Operators push flat work against an L-shaped fence on a marking machine's plate. Design the long leg, which lies left to right. Datum: its front left corner on the plate; x right, y back, mm.

1. The plate is 5 thick, with M3 threads in columns at x 66 and x 140.5. In each column the threads are 10 apart from front to back.
2. The front face must be settable at any distance, also between thread rows, and clamped from above by hand tools. Screw heads must not stand proud of the top.
3. The short leg, 10 × 10 in section, butts square against the front face at x 0 to 10. Its end has an M3 thread at x 5, 5 above the plate, 7 deep.
4. Work with sharp corners must seat fully against both legs.
5. At its rearmost working setting, smoke slots begin 26 behind the front face and must stay open.
6. It meets hand force, smoke and stray laser light. We need 1,000 a year.

The front face is the reference, so the bar is milled from 6061, then tumbled and anodised against wear. It is 158 × 25 × 10 mm; the 25 mm depth keeps it off the smoke slots.

Two slots run front to back over the thread columns. With 12.5 mm between end centres and a 3.4 mm width for M3, the bar travels 12.9 mm. That is more than the 10 mm thread pitch, so moving the screws by a row leaves no gap in the settings. A 6.5 mm wide step, 5 mm deep, sinks the 3 mm high screw heads 2 mm below the top.

The short leg is pulled on by one M3 × 30 screw through the bar's full depth, which leaves 5 mm in the leg's thread. The corner where it butts stays sharp; the other three are rounded to 1.5 mm. A 3 mm hole where the two faces meet gives room for the work's corner. There is also a 2.5 mm hole near the left rear.

The part in CadQuery (millimetres):

```python
"""Fence bar. From its front left corner."""

import cadquery as cq

CLEAR = {1.6: 1.8, 2: 2.4, 2.5: 2.9, 3: 3.4, 4: 4.5, 5: 5.5}  # ISO 273 medium
EDGE_BREAK = 0.4
CLUSTER_XS = (-33.5, -21, 41, 53.5)
FENCE_X = -87
FENCE_L = 158
FENCE_W = 25
FENCE_T = 10
FENCE_ARM_W = 10
FENCE_R = 1.5
FENCE_SLOT_XS, FENCE_SLOT_RUN, FENCE_SLOT_W, FENCE_SINK = CLUSTER_XS[1::2], 12.5, 6.5, 5
FENCE_PIN_HOLE, FENCE_PIN_D, FENCE_RELIEF, FENCE_RELIEF_D = (9, 21.5), 2.5, (FENCE_ARM_W, 1), 3

slots = [(x - FENCE_X, FENCE_W / 2) for x in FENCE_SLOT_XS]
bar = (
    cq.Workplane("XY")
    .box(FENCE_L, FENCE_W, FENCE_T, centered=False)
    .edges("|Z and (>X or >Y)")
    .fillet(FENCE_R)  # the arm butts at the fourth corner
    .faces(">Z")
    .edges()
    .chamfer(EDGE_BREAK)
)
for width, depth in ((FENCE_SLOT_W, FENCE_SINK), (CLEAR[3], FENCE_T)):
    bar = bar.cut(
        cq.Workplane("XY", origin=(0, 0, FENCE_T))
        .pushPoints(slots)
        .slot2D(FENCE_SLOT_RUN + width, width, 90)
        .extrude(-depth)
    )
bar = (
    bar.faces(">Z")
    .workplane(origin=(0, 0, FENCE_T))
    .pushPoints([FENCE_RELIEF])
    .hole(FENCE_RELIEF_D)  # relief for the work's corner
    .faces(">Z")
    .workplane(origin=(0, 0, FENCE_T))
    .pushPoints([FENCE_PIN_HOLE])
    .hole(FENCE_PIN_D)
    .faces(">Y")
    .workplane(origin=(FENCE_ARM_W / 2, FENCE_W, FENCE_T / 2))
    .hole(CLEAR[3])
)

result = bar
```
